The fixed inner part of a drone's front arm joins the frame to a folding joint, and also carries a leg and two antennas. One design must serve left and right.

Distances are from its outer end, in mm.
- Frame clamps grip an octagon 54 over flats with 11 bevels, from 204 to 268. Upright 8 mm dowels pin it at 216 and 256, at each place one through the top wall and one through the bottom wall.
- The joint's spigot is bonded 64 deep into the outer end and made to suit the bore. It has a 34 mm cable hole. An M6 bolt crosses it from side to side at 33.
- A catch is held by an M4 side screw at 12.
- Antenna jacks with M6 bodies: on top at 51, underneath at 31.
- The leg's two M6 bolts cross from side to side at 100 and 137, each in a 10 mm spacer sleeve.
- Load: 590 N upward, 549 beyond the outer end.
- Outdoors, in rain.
- 200 a year.

Everything on this arm grips or crosses one octagon, so a drilled tube does the whole job. I extrude it in 6061-T6, saw it to 268 mm and drill it in a jig.

The wall is 3 mm. The worst section is at the outer dowel holes, 765 mm from the load: 590 N × 765 mm = 451 N m. With 8 mm holes through top and bottom, about 6,450 mm³ of section modulus remains, which gives 70 MPa against a yield strength near 276 MPa.

The leg's bolts need 10.2 mm holes for their sleeves. They lie in the flanks at mid-height, where bending stress is lowest.

All side holes go through both flanks, so the same tube fits left and right. The antenna holes, 6.6 mm wide, pierce one wall each. The dowel holes are reamed together with the clamps, for a fit without play.

The model, in build123d:

```python
"""Front root. x runs outward and z up; the tube's outer end, from which the brief measures, lies at x = -34."""

import math
from collections import namedtuple
from functools import cache
from build123d import *

FOLD_AT = 515
CLAMP_AT, CLAMP_LENGTH = 753, 64
FRONT_LEG_AT = 705
LEAD = 0.5  # lead-in chamfer
ROOT_TUBE = (54, 11, 7, 3)
SLEEVE_HOLE = 10.2
DOWEL_D = 8
ROOT_BARREL = 34
CLIP_X = -46
WHIP_X, GNSS_X, ROOT_BOLT_X = -65, -85, -67
SADDLE_BOLTS = (19, 56)
CLAMP_DOWELS = (-20, 20)  # along the tube, from the middle of the clamps
CLEAR = {2: 2.4, 2.5: 2.9, 3: 3.4, 4: 4.5, 5: 5.5, 6: 6.6}
Y = Vector(0, 1, 0)
Z = Vector(0, 0, 1)
CUT = Mode.SUBTRACT
Drilling = namedtuple("Drilling", "at along d depth thread tap ream sink", defaults=(0, 0, False, 0))


def drilled(at, along, d, depth, ream=False):
    return Drilling(Vector(at), Vector(along), d, depth, ream=ream, sink=d + 2 * LEAD if ream else 0)


def dowel_hole(at, depth, d=DOWEL_D):
    """Reamed straight down; the pin brings its own lead-in."""
    return Drilling(Vector(at), -Z, d, depth, ream=True)


def prism(sketch, start, end, plane=Plane.XY, mode=Mode.ADD):
    extrude(plane.offset(start) * sketch, amount=end - start, dir=plane.z_dir, mode=mode)


def drill(holes):
    tools = []
    for h in holes:
        entry = Plane(h.at, z_dir=h.along)
        tools.append(Solid.make_cylinder(h.d / 2, h.depth + 1, entry.offset(-1)))
        if h.thread:
            tools.append(Solid.make_cylinder(h.thread / 2, h.tap + 1, entry.offset(-1)))
        if h.sink:
            tools.append(Solid.make_cone(h.sink / 2 + 1, h.d / 2, (h.sink - h.d) / 2 + 1, entry.offset(-1)))
    add(tools, mode=CUT)


def outline(points, radius=0):
    with BuildSketch() as s:
        area = sum(a[0] * b[1] - a[1] * b[0] for a, b in zip(points, [*points[1:], points[0]]))
        Polygon(*(points if area > 0 else points[::-1]), align=None)
        if radius:
            fillet(s.vertices(), radius)
    return s.sketch


def octagon(width, height, bevel, radius, grow=0):
    x, y, b = width / 2 + grow, height / 2 + grow, bevel + grow * (2 - math.sqrt(2))
    return outline([(x, y - b), (x - b, y), (b - x, y), (-x, y - b), (-x, b - y), (b - x, -y), (x - b, -y), (x, b - y)], radius and radius + grow)


def tube_section(tube, grow=0):
    return octagon(tube[0], tube[0], tube[1], tube[2], grow)


ROOT_HALF = ROOT_TUBE[0] / 2
ROOT_END = FOLD_AT - CLAMP_AT - CLAMP_LENGTH
ROOT_DOWEL_HOLES = [dowel_hole((ROOT_END + CLAMP_LENGTH / 2 + x, 0, ROOT_HALF), 2 * ROOT_HALF) for x in CLAMP_DOWELS]


def sleeve_places(leg_at):
    """The leg's bolts that don't pass through the hinge's spigot."""
    return [x for x in (FOLD_AT - leg_at + bolt for bolt in SADDLE_BOLTS) if x != ROOT_BOLT_X]


def root_tube_holes(leg_at, antennas):
    bolts = [(ROOT_BOLT_X, CLEAR[6]), *((x, SLEEVE_HOLE) for x in sleeve_places(leg_at))]
    holes = [*(drilled((x, ROOT_HALF, 0), -Y, d, 2 * ROOT_HALF) for x, d in bolts), drilled((CLIP_X, ROOT_HALF, 0), -Y, CLEAR[4], 2 * ROOT_HALF)]
    return holes + [drilled((GNSS_X, 0, ROOT_HALF), -Z, CLEAR[6], 5), drilled((WHIP_X, 0, -ROOT_HALF), Z, CLEAR[6], 5)] * antennas


def hollow_section(size):
    return tube_section(size) - tube_section(size, -size[3])


def tube(size, start, end, holes):
    with BuildPart() as p:
        prism(hollow_section(size), start, end, Plane.YZ)
        drill(holes)
    return p.part


@cache
def make_front_root():
    return tube(ROOT_TUBE, ROOT_END, -ROOT_BARREL, root_tube_holes(FRONT_LEG_AT, True) + ROOT_DOWEL_HOLES)


result = make_front_root()
```
